Measured from the steering axis of a driverless truck, with right and left as seen from in front of it, a level carrier must hold a slewing ring below it (240 outside, twelve M8 on a 217 circle), let a 166 mm column turn through it, and seat a steering reducer 147 to the right (50 mm neck, four M6 on a 60 square), with that distance true within 0.1 although the welded chassis can't be machined. It rests on ribs with M10 threads 207 to each side, 94 and 14 behind and 66 ahead, and meets a bulkhead 129 behind with four M10 screws at 80 and 120 to each side. The wheel pushes up with 8 kN, and with 10 on a hump, a 52 kg battery stands over the left rib on two M8 screws (140 and 200 left, 94 ahead), cables pass about 105 behind at 165 and 255 right and 334 each side, walls stand 353 out and the cover 150 ahead, and the yearly need is 300.

The gear centres decide this piece. Since the chassis can't be machined, I make the carrier a loose 25 mm plate of S355, cut to outline and milled before it is bolted in. The ring's recess, 240.15 wide and 3 deep, and the reducer's 50.04 bore are milled in one set-up, so the machine sets the 147 mm.

A 192 bore clears the column by 13 all round and leaves a seat 24 wide for the ring. The ring, reducer and battery screws have threads in the plate.

The six M10 heads over the ribs sink into counterbores 11 deep, so the battery stands flat. Four more M10 threads run 25 deep into the rear edge, for the screws through the bulkhead.

The sides stay 2 mm off the walls, and the rear corners are cut back by 10 to clear weld beads. The front follows the cover, 8 mm inside it. Four 18 mm holes pass the cables.

CAD program (build123d, mm):

```python
"""Drive deck. Its underside lies on z = 0, and the steering axis stands at x = 0, y = -394; +x is right, +y is behind."""

import math
from build123d import *

def sin(angle):
    return math.sin(math.radians(angle))


def cos(angle):
    return math.cos(math.radians(angle))


def polar(radius, angles, centre=(0, 0)):
    return [(centre[0] + radius * cos(a), centre[1] + radius * sin(a)) for a in angles]


def mirrored(points):
    """The points, then their images across x = 0 in reverse order."""
    return [*points, *[(-x, *rest) for x, *rest in reversed(points)]]


def corners(width, height, centre=(0, 0)):
    return [(centre[0] + sx * width / 2, centre[1] + sy * height / 2) for sx in SIDES for sy in SIDES]


CLEAR = {3: 3.4, 4: 4.5, 5: 5.5, 6: 6.6, 8: 9, 10: 11, 12: 13.5, 16: 17.5}  # ISO 273 medium
SIDES = (1, -1)  # right, left
HALF_WIDTH, WALL_T = 365, 12
INSIDE = HALF_WIDTH - WALL_T
WALL_FRONT = -332
BULKHEAD_REAR, BULKHEAD_T = -245, 20
BULKHEAD_FRONT = BULKHEAD_REAR - BULKHEAD_T
DECK_Z, DECK_T, DECK_BORE = 357, 25, 192
DECK_GAP = 2
DECK_CORNER = 10
SHELF_X = 185
GUSSET_T = 20
RIB_X = SHELF_X + 12
RIB_SCREW_Y = (-300, -380, -460)
DECK_SINK = (17.5, 11)
RIB_SCREWS = mirrored([(RIB_X + GUSSET_T / 2, y) for y in RIB_SCREW_Y])
DECK_EDGE_SCREWS, DECK_EDGE_TAP = mirrored([(x, DECK_Z + DECK_T / 2) for x in (80, 120)]), 25
CORNER_DUCT, RISER, LEAD_RISER = (334, -288), (165, -290), (255, -288)  # cables from the pods, the bumper and the lower charging bar rise here
CABLE_HOLE = 18
DECK_WAYS = [RISER, LEAD_RISER, *mirrored([CORNER_DUCT])]
COVER_Y = -548
COVER_REAR = WALL_FRONT - 1
FRONT_R, FRONT_ANGLE, BLEND, CORNER_R = 780, 23.4, 6, 70  # the plan of all covers
DRAFT = 2  # the cover's sides open toward the mast, to leave the forming tool
STEER_Y = -394
RING_D = 240
RING_SEAT, RING_FIT, PILOT_FIT = 3, 0.15, 0.04  # the ring's recess and the reducer's bore are milled in one set-up: they fix the gears' centres within 0.1
OUTER_RING_HOLES = polar(108.5, range(0, 360, 30))
MODULE = 3
GEAR_TEETH = 80
PINION_TEETH = 18
PINION_X = MODULE * (GEAR_TEETH + PINION_TEETH) / 2
REDUCER_NECK = 50
REDUCER_SCREWS = corners(60, 60)
BATTERY_SIZE = (236, 210, 485)
BATTERY_FRONT = BULKHEAD_FRONT - BATTERY_SIZE[1]
BATTERY_SCREWS = [(x, BATTERY_FRONT - 13) for x in (-200, -140)]


def outline(points, plane=Plane.XY):
    """A polygon; a third number rounds that corner."""
    with BuildSketch() as shape:
        with BuildLine():
            Polyline(*[p[:2] for p in points], close=True)
        make_face()
        for x, y, radius in (p for p in points if len(p) == 3 and p[2]):
            fillet(shape.vertices().sort_by_distance((x, y, 0))[0], radius)
    face = shape.face()
    return plane * (face if face.normal_at().Z > 0 else -face)


def pierce(diameter, points):
    """Round holes in the open sketch."""
    with Locations(*points):
        Circle(diameter / 2, mode=Mode.SUBTRACT)


def drum(diameter, z0, z1, points=((0, 0),), mode=Mode.ADD):
    with Locations(*[(x, y, (z0 + z1) / 2) for x, y in points]):
        Cylinder(diameter / 2, abs(z1 - z0), mode=mode)


def bore(diameter, z0, z1, points=((0, 0),)):
    drum(diameter, z0, z1, points, Mode.SUBTRACT)


def drill(diameter, depth, places):
    """Holes that enter at each place and run against its z."""
    with Locations(*places):
        Cylinder(diameter / 2, depth, align=(Align.CENTER, Align.CENTER, Align.MAX), mode=Mode.SUBTRACT)


X, Y, Z = Vector(1, 0, 0), Vector(0, 1, 0), Vector(0, 0, 1)


def at(x, y, z, way=Z):
    """A place whose z points that way."""
    return Location(Plane((x, y, z), x_dir=Y if abs(way.X) > 0.999 else X - way * way.X, z_dir=way))


def slab(shape, thickness, *drilled):
    """A flat piece from its outline and (diameter, points) for each size of hole."""
    with BuildPart() as piece:
        with BuildSketch():
            add(shape)
            for diameter, points in drilled:
                pierce(diameter, points)
        extrude(amount=thickness)
    return piece.part


def plan(grow=0.0, back=0.0, rear=COVER_REAR):
    """The body's outline from above: a wide front arc, two corners and two drafted sides."""
    with BuildSketch() as shape:
        with BuildLine():
            front = CenterArc((0, COVER_Y + back + FRONT_R), FRONT_R + grow, -90 - FRONT_ANGLE, 2 * FRONT_ANGLE)
            blend = PolarLine(front @ 1, BLEND, FRONT_ANGLE)
            corner = JernArc(blend @ 1, blend % 1, CORNER_R + grow, 90 - DRAFT - FRONT_ANGLE)
            side = PolarLine(corner @ 1, (rear - (corner @ 1).Y) / cos(DRAFT), 90 - DRAFT)
            mirror([blend, corner, side], about=Plane.YZ)
            Line(side @ 1, (-(side @ 1).X, rear))
        make_face()
    return shape.face()


def deck_blank(reducer_bore):
    half = INSIDE - DECK_GAP
    with BuildSketch() as shape:
        add(plan(-12, 0, WALL_FRONT))
        add(outline(mirrored([(half, WALL_FRONT), (half, BULKHEAD_FRONT - DECK_CORNER), (half - DECK_CORNER, BULKHEAD_FRONT)])))
    return slab(shape.sketch, DECK_T, (DECK_BORE, [(0, STEER_Y)]), (reducer_bore, [(PINION_X, STEER_Y)]), (CABLE_HOLE, DECK_WAYS), (CLEAR[10], RIB_SCREWS))


with BuildPart() as deck:
    add(deck_blank(REDUCER_NECK + PILOT_FIT))
    bore(RING_D + RING_FIT, 0, RING_SEAT, [(0, STEER_Y)])
    bore(8, 0, DECK_T, [(x, STEER_Y + y) for x, y in OUTER_RING_HOLES] + BATTERY_SCREWS)
    bore(6, 0, DECK_T, [(PINION_X + x, STEER_Y + y) for x, y in REDUCER_SCREWS])
    bore(DECK_SINK[0], DECK_T - DECK_SINK[1], DECK_T, RIB_SCREWS)
    drill(10, DECK_EDGE_TAP, [at(x, BULKHEAD_FRONT, z - DECK_Z, Y) for x, z in DECK_EDGE_SCREWS])

result = deck.part
```
